A short link tilts the hand of a hydraulic arm. It has two side plates, and your piece ties them together.

The side plates are S355, 19 mm thick and 54 mm deep, with their inner faces 52.9 mm apart. Their pin centres are 203.8 mm apart. At the upper pin a cylinder's eye, 55 mm in diameter, sits between the plates and swings as the hand tilts. At the lower pin only the 30 mm pin itself crosses the gap.

The plates carry the push and pull, up to 75 kN together. When the hand is knocked sideways they try to shift past each other, and your piece has to prevent that. The bushes' seats are bored in the plates after welding. Rubble and mud get into the gap. Four a year.

The tie has to be stiff in its own plane, so it is a flat plate, 52.9 mm wide, that fills the gap and is welded along both edges. S355 matches the side plates, and 6.35 mm is thick enough for a sound fillet weld. It is cut from plate and needs no other work.

The longer the weld, the better it resists the shift, so the web takes as much of the link as the ends allow. It starts 48 mm from the upper pin's centre, which leaves 20 mm to the cylinder's eye, so that mud can fall out. It ends 35 mm before the lower pin's centre, 20 mm clear of the pin. That makes it 120.8 mm long.

Both ends stay away from the bush seats, so the welds pull less on the places that are bored afterwards.

CAD program (build123d, mm):

```python
"""Link web."""

import math
from collections import namedtuple
from build123d import *

Eye = namedtuple("Eye", "x y r")  # an outline runs round this centre
T6 = 6.35
T19 = 19.05
SIDE_PLAY = 0.5
TIP = (285, -640)
LINK_Y = 46
ROCKER_END = (447, -507)
TOOL_TILT, WRIST_TIP, WRIST_LINK = 17.5, (-55, 90), (50, 62)


def turn(point, degrees):
    a = math.radians(degrees)
    return (point[0] * math.cos(a) - point[1] * math.sin(a), point[0] * math.sin(a) + point[1] * math.cos(a))


def bearing_to(a, b):
    return math.degrees(math.atan2(b[1] - a[1], b[0] - a[0]))


def outline(*corners):
    """A face, anticlockwise through corners (x, y), rounded corners (x, y, radius) and Eyes."""
    lines = []
    for a, b in zip(corners, corners[1:] + corners[:1]):
        ra, rb = (c.r if isinstance(c, Eye) else 0 for c in (a, b))
        angle = bearing_to(a, b) - math.degrees(math.asin((rb - ra) / math.dist(a[:2], b[:2])))
        out = Vector(turn((0, -1), angle))
        lines.append([Vector(a[:2]) + out * ra, Vector(b[:2]) + out * rb, Vector(turn((1, 0), angle))])
    arcs = []
    for corner, before, after in zip(corners, lines[-1:] + lines, lines):
        if len(corner) == 3:
            if not isinstance(corner, Eye):
                back = corner[2] * math.tan(math.radians(before[2].get_angle(after[2])) / 2)
                before[1], after[0] = before[1] - before[2] * back, after[0] + after[2] * back
            arcs.append(Edge.make_tangent_arc(before[1], before[2], after[0]))
    face = Face(Wire.combine(arcs + [Edge.make_line(a, b) for a, b, _ in lines if (b - a).length > 1e-6])[0])
    return face if face.normal_at().Z > 0 else -face


def box_outline(x0, x1, y0, y1, *radius):
    return outline((x0, y0, *radius), (x1, y0, *radius), (x1, y1, *radius), (x0, y1, *radius))


WRIST_AT = Pos(TIP[0], 0, TIP[1]) * Rot(0, TOOL_TILT, 0) * Pos(-WRIST_TIP[0], 0, -WRIST_TIP[1])
LINK_END = tuple((WRIST_AT * Pos(WRIST_LINK[0], 0, WRIST_LINK[1])).position)[::2]
LINK_LONG = math.dist(ROCKER_END, LINK_END)
LINK_INSIDE = LINK_Y - SIDE_PLAY - T19

with BuildPart() as web:
    extrude(box_outline(48, LINK_LONG - 35, -LINK_INSIDE, LINK_INSIDE), amount=T6)

result = web.part
```
